The moving beam of a foot-proof telegraph key. Datum: pivot axis, x rearward, z up, key down.

It swings 1.9 degrees on two 2 mm dogs, 1.5 mm long, that point inwards from shoulders at y ±8.5. Supports stand at y ±10.5. At x -74.5 a knob with an 11 mm stem stands on it, held by an M4 screw from below. Here the beam lies flat on a 16 mm cap with a 9.6 mm recess; the cap's top is at z -9.5. At x -22 an M3 screw with a 7.5 mm head is screwed in from above. At x 21 an M4 adjusting screw runs in the beam, locked by an 11.5 mm nut below. The plinth's top is at z -15, back from x -49.

700 N on the knob's middle goes straight into the cap. 300 N may also land 13.3 mm off its centre, to the side. It is handled, indoors. 2,000 a year.

The side load sets the section. The tip rolls over the edge of its 12 mm eye, so the torque is 300 x (13.3 - 6) = 2,190 Nmm. In a bar 6 mm wide and 3 mm thick this makes 165 MPa of shear, equal to about 290 MPa in tension. I use stainless 420, hardened and tempered to about 780 MPa yield, which leaves room for a heavier stamp.

The blank is laser cut, then cranked 8 mm down at 22 degrees to reach the cap. The inner bend radius is 6 mm, twice the thickness. Eyes of 12, 10 and 11 mm surround the knob, front and tail screws. All holes are drilled and tapped before hardening.

Two flared cross arms reach to y ±8.4, which leaves 0.1 mm of end play at each shoulder. Their ends have 2.1 mm holes, 2 mm deep, for the dogs. The walls above and below these holes are only 0.45 mm, the beam's weak spot, and need a load test.

The part in OpenSCAD (millimetres):

```openscad
/* Lever. */

$fn = 96;
eps = 0.01;

CLEAR = [[3, 3.4], [4, 4.5]];
KNOB_X = -45.5;
PIVOT_X = 29;
EAR_SPAN = 26;
PIVOT_L = 6;
DOG_D = 2;
DOG_L = 1.5;
END_PLAY = 0.1;
PIVOT_HOLE = DOG_D + 0.1;
PIVOT_DEPTH = DOG_L + 0.5;
SHOULDER_Y = EAR_SPAN / 2 - PIVOT_L + DOG_L - END_PLAY;
LEVER_T = 3;
LEVER_W = 6;
LEVER_BEND = 6;
NECK_R = 3;
KNOB_ARM = PIVOT_X - KNOB_X;
CONTACT_ARM = 22;
TAIL_ARM = 21;
CRANK_ARM = 40;
CRANK_DROP = 8;
CRANK_ANGLE = 22;
CRANK_RUN = CRANK_DROP / tan(CRANK_ANGLE);
TIP_EYE_D = 12;
CONTACT_EYE_D = 10;
TAIL_EYE_D = 11;
ARM_W = 5;
ARM_R = 10;
KNOB_SCREW = 4;
TAIL_THREAD = 4;
CONTACT_THREAD = 3;

function arc(x, z, r, from, to, n = 12) =
    [for (i = [0 : n]) let (a = from + (to - from) * i / n) [x + r * cos(a), z + r * sin(a)]];

// A bar with three eyes and two flared cross arms.
module lever_outline(knob_arm = KNOB_ARM) {
    w = LEVER_W / 2;
    flare = ARM_W / 2 + sqrt(pow(ARM_R, 2) - pow(ARM_R + w - SHOULDER_Y, 2));

    // the necks between bar and eyes, not the feet of the arms
    offset(r = -NECK_R) offset(delta = NECK_R) {
        translate([-knob_arm, -w])
            square([knob_arm + TAIL_ARM, LEVER_W]);
        difference() {
            square([2 * flare, 2 * SHOULDER_Y], center = true);
            for (sx = [-1, 1], sy = [-1, 1])
                translate([sx * flare, sy * (w + ARM_R)])
                    circle(r = ARM_R);
        }
        for (eye = [[-knob_arm, TIP_EYE_D], [-CONTACT_ARM, CONTACT_EYE_D], [TAIL_ARM, TAIL_EYE_D]])
            translate([eye[0], 0])
                circle(d = eye[1]);
    }
}

// the cranked strip, seen from the side
t = LEVER_T / 2;
r_in = LEVER_BEND;
r_mid = LEVER_BEND + t;
r_out = LEVER_BEND + LEVER_T;
setback = r_mid * tan(CRANK_ANGLE / 2);
x_right = TAIL_ARM + TAIL_EYE_D;
x_left = -KNOB_ARM - TIP_EYE_D;
// bend centres
x1 = -CRANK_ARM + setback;
z1 = -r_mid;
x2 = -CRANK_ARM - CRANK_RUN - setback;
z2 = -CRANK_DROP + r_mid;

module strip() {
    rotate([90, 0, 0])
        linear_extrude(height = 2 * EAR_SPAN, center = true)
            polygon(concat(
                [[x_right, t]],
                arc(x1, z1, r_out, 90, 90 + CRANK_ANGLE),
                arc(x2, z2, r_in, 270 + CRANK_ANGLE, 270),
                [[x_left, -CRANK_DROP + t], [x_left, -CRANK_DROP - t]],
                arc(x2, z2, r_out, 270, 270 + CRANK_ANGLE),
                arc(x1, z1, r_in, 90 + CRANK_ANGLE, 90),
                [[x_right, -t]]
            ));
}

module lever() {
    difference() {
        intersection() {
            strip();
            linear_extrude(height = 4 * CRANK_DROP, center = true)
                lever_outline();
        }
        for (s = [-1, 1])
            translate([0, s * SHOULDER_Y, 0])
                rotate([s * 90, 0, 0])
                    translate([0, 0, -eps])
                        cylinder(d = PIVOT_HOLE, h = PIVOT_DEPTH + eps);
        for (hole = [[-KNOB_ARM, lookup(KNOB_SCREW, CLEAR)], [-CONTACT_ARM, CONTACT_THREAD], [TAIL_ARM, TAIL_THREAD]])
            translate([hole[0], 0, 0])
                cylinder(d = hole[1], h = 4 * CRANK_DROP, center = true);
    }
}

lever();
```
